Rear cover of a motor spindle, through which all its supplies enter. Datum: the housing's rear face and axis; angles from the right, upward, seen from the blade's end.

- Housing: 88 across, bore 66. M4 threads at radius 38, at 45, 135, 225 and 315 degrees.
- Galleries, 4 mm, at radius 37.5: air at 90 degrees (5.5 bar), coolant at 20 and 160 (3 bar). Each joint must be tight.
- Cooling jacket: ends 3 inside the bore. A 2 mm pin stands 3 out of it, at radius 30.5 and 150 degrees, and must be kept from turning.
- Shaft end: 55 inside. A brush holder, M10 x 1, reach 70, must touch it on the axis.
- Also to fit: three G1/8 hose fittings, a G1/8 silencer, an M16 x 1.5 cable gland.
- 100 a year.

The brush reaches 70 mm and the shaft ends 55 mm inside, so the cap is 15 mm thick. I turn it from stainless 304, because coolant runs through it. A 3 mm spigot of 65.96 mm centres it in the bore and backs up the jacket, and a 2.2 mm hole takes the jacket's pin.

A G1/8 thread straight over a gallery at radius 37.5 would leave 1.6 mm of wall. I move the ports in to radius 35.5, which leaves 3.6 mm. A 3.5 mm hole, 10 deep from the inner face, still runs into each port. Round each hole a recess 7.2 wide and 1.15 deep squeezes a 1.5 mm O-ring by 23 percent.

The silencer sits at 55 degrees, midway between two ports, where it has most room. The gland goes 23 mm below the axis, clear of the brush.

CAD program (FreeCAD, mm):

```python
"""Tail cap.

The origin lies on the axis, 430 from the housing's rear face toward the blade, so that face is at x = -430.
x runs toward the blade; seen from the blade's end, y runs to the right and z up.
"""

import math

import FreeCAD as App
import Part
from FreeCAD import Vector

X = Vector(1, 0, 0)


def tan(degrees):
    return math.tan(math.radians(degrees))


CLEAR = {3: 3.4, 4: 4.5, 5: 5.5, 6: 6.6, 8: 9, 10: 11, 12: 13.5}
G_EIGHTH = 9.728  # pipe thread G1/8
PITCH = {3: 0.5, 4: 0.7, 5: 0.8, 6: 1, 8: 1.25, G_EIGHTH: 0.907, 10: 1.5, 12: 1.75, 20: 2.5}
CORE = {3: 2.5, 4: 3.3, 5: 4.2, 6: 5, 8: 6.8, G_EIGHTH: 8.8, 10: 8.5, 12: 10.2, 20: 17.5}
DRILL_POINT = 118
GLANDS = {1.5: (1.15, 2), 2: (1.55, 2.65)}  # an O-ring's cord: its groove's depth and width
MOTOR_CASE_D = 88
TAIL = -430
TAIL_CAP = 15
TAIL_SPIGOT = 3
JACKET_X = (TAIL + TAIL_SPIGOT, -316)
JACKET_D = 66


def endwise(x, radius, angles):
    """Places on a face across the spindle; the angles count from +y toward +z."""
    return [Vector(x, radius * math.cos(math.radians(angle)), radius * math.sin(math.radians(angle))) for angle in angles]


AIR, COOLANT_IN, COOLANT_OUT = SUPPLIES = 90, 20, 160
CASE_GALLERY_R = 37.5
CASE_GALLERIES = endwise(TAIL, CASE_GALLERY_R, SUPPLIES)
TAIL_SEATS = endwise(TAIL - TAIL_CAP, 38, (45, 135, 225, 315))
TAIL_PORTS = endwise(TAIL - TAIL_CAP, 35.5, SUPPLIES)
SILENCER_SEAT, BRUSH_SEAT, JACKET_PIN_AT = (endwise(x, r, [angle])[0] for x, r, angle in ((TAIL - TAIL_CAP, 22, 55), (TAIL - TAIL_CAP, 0, 0), (JACKET_X[0], 30.5, 150)))
GLAND_SEAT = Vector(TAIL - TAIL_CAP, 0, -23)


def turned(profile, origin=Vector(0, 0, 0)):
    """A profile of (radius, place along the axis), revolved about the line through origin along x."""
    points = [origin + Vector(along, radius, 0) for radius, along in profile]
    return Part.Face(Part.makePolygon(points + points[:1])).revolve(origin, X, 360)


def drill(seats, d, depth, way=X):
    return [Part.makeCylinder(d / 2, depth, seat, way) for seat in seats]


def point(d):
    return d / 2 / tan(DRILL_POINT / 2)


def tap(seats, thread, screw):
    """Holes that are tapped two pitches past a screw of this length, and drilled two more."""
    core, tapped, drilled = CORE[thread], screw + 2 * PITCH[thread], screw + 4 * PITCH[thread]
    profile = [(0, 0), (thread / 2, 0), (thread / 2, tapped), (core / 2, tapped), (core / 2, drilled), (0, drilled + point(core))]
    return [turned(profile, seat) for seat in seats]


spigot = JACKET_D / 2 - 0.02
cap = turned([
    (0, TAIL - TAIL_CAP),
    (MOTOR_CASE_D / 2 - 1, TAIL - TAIL_CAP),
    (MOTOR_CASE_D / 2, TAIL - TAIL_CAP + 1),
    (MOTOR_CASE_D / 2, TAIL - 0.5),
    (MOTOR_CASE_D / 2 - 0.5, TAIL),
    (spigot, TAIL),
    (spigot, JACKET_X[0] - 0.5),
    (spigot - 0.5, JACKET_X[0]),
    (0, JACKET_X[0]),
])
cap = cap.cut(drill(TAIL_SEATS, CLEAR[4], TAIL_CAP))
cap = cap.cut(tap(TAIL_PORTS, G_EIGHTH, 6))
cap = cap.cut(drill(CASE_GALLERIES, 3.5, TAIL_CAP - 5, -X))
cap = cap.cut(drill(CASE_GALLERIES, 7.2, GLANDS[1.5][0], -X))
cap = cap.cut(drill([JACKET_PIN_AT], 2.2, 4, -X))
for seat, thread in (GLAND_SEAT, 16), (BRUSH_SEAT, 10), (SILENCER_SEAT, G_EIGHTH):  # M16 x 1.5, M10 x 1
    cap = cap.cut(drill([seat], thread, TAIL_CAP + TAIL_SPIGOT))

result = cap
Part.show(result)
```
